This plate closes the rear of the last section in a telescopic basket boom, and a ram pushes the section out through it. The section is a tube 103 mm wide and 128 mm high outside, with bevelled corners and 4 mm walls. From its centre (across, up), three ram barrels of 48 mm pass through at (−20, 33), (−20, −33) and (20, 0). The third is this section's own ram: its flange bears on the rear face and has two M8 screws at (20, 34) and (20, −34). It pushes with 26 kN and pulls with 16 kN. A 7 mm cable passes at (−38, 0). The surrounding tube leaves 7 mm at the sides. Twenty a year.

Three barrels nearly fill this small section, so the question is what steel remains. Holes of 51 mm give each barrel 1.5 mm all round. Between the third hole and each of the others only 0.9 mm would be left, a sliver that carries nothing. I cut it away and join the three into one window, with passages 24 mm wide.

The push comes through the ram's flange, which presses on the plate. The pull hangs on two M8 screws, 8 kN each. At 12 mm thickness the tapped holes hold one and a half diameters of thread. S355 is strong enough for that and welds to the tube.

The outline repeats the tube's outside, bevels included, so the plate butts on the tube's end and nothing stands out into the 7 mm gap. The cable gets a 12 mm hole of its own, 6 mm from the window. The laser cuts window and outline; the small holes are drilled, and two are tapped.

The model, in CadQuery:

```python
"""Lift bulkhead 4."""

import math
import cadquery as cq

BOOM_WALL = 4
WIDTH, HEIGHT = 103, 128
LIFT_CHAMFER = 19
LIFT_BEND = 8
LIFT_BULKHEAD_T = 12
REEL_CABLE = (-38, 0)
RAM_TUBE, RAM_EAR, RAM_SCREW = 48, 34, 8
LIFT_SEATS = [(-20, 33), (-20, -33), (20, 0)]
PLAY = 3
WINDOW = 24

cut = LIFT_CHAMFER + BOOM_WALL / 2 * (2 - math.sqrt(2))
last_x, last_y = LIFT_SEATS[2]

plate = (
    cq.Workplane("XY")
    .box(WIDTH, HEIGHT, LIFT_BULKHEAD_T, centered=(True, True, False))
    .edges("|Z").chamfer(cut)
    .edges("|Z").fillet(LIFT_BEND + BOOM_WALL)
)

# the earlier rams pass through, and the last one's flange is screwed on
plate = (
    plate
    .pushPoints(LIFT_SEATS).circle((RAM_TUBE + PLAY) / 2).cutBlind(LIFT_BULKHEAD_T)
    .pushPoints([(last_x, last_y - RAM_EAR), (last_x, last_y + RAM_EAR)])
    .circle(RAM_SCREW / 2).cutBlind(LIFT_BULKHEAD_T)
    .pushPoints([REEL_CABLE]).circle(12 / 2).cutBlind(LIFT_BULKHEAD_T)
)

# the three holes are one window
for x, y in LIFT_SEATS[:2]:
    length = math.hypot(last_x - x, last_y - y) + WINDOW
    angle = math.degrees(math.atan2(last_y - y, last_x - x))
    plate = (
        plate
        .pushPoints([((x + last_x) / 2, (y + last_y) / 2)])
        .slot2D(length, WINDOW, angle)
        .cutBlind(LIFT_BULKHEAD_T)
    )

result = plate
```
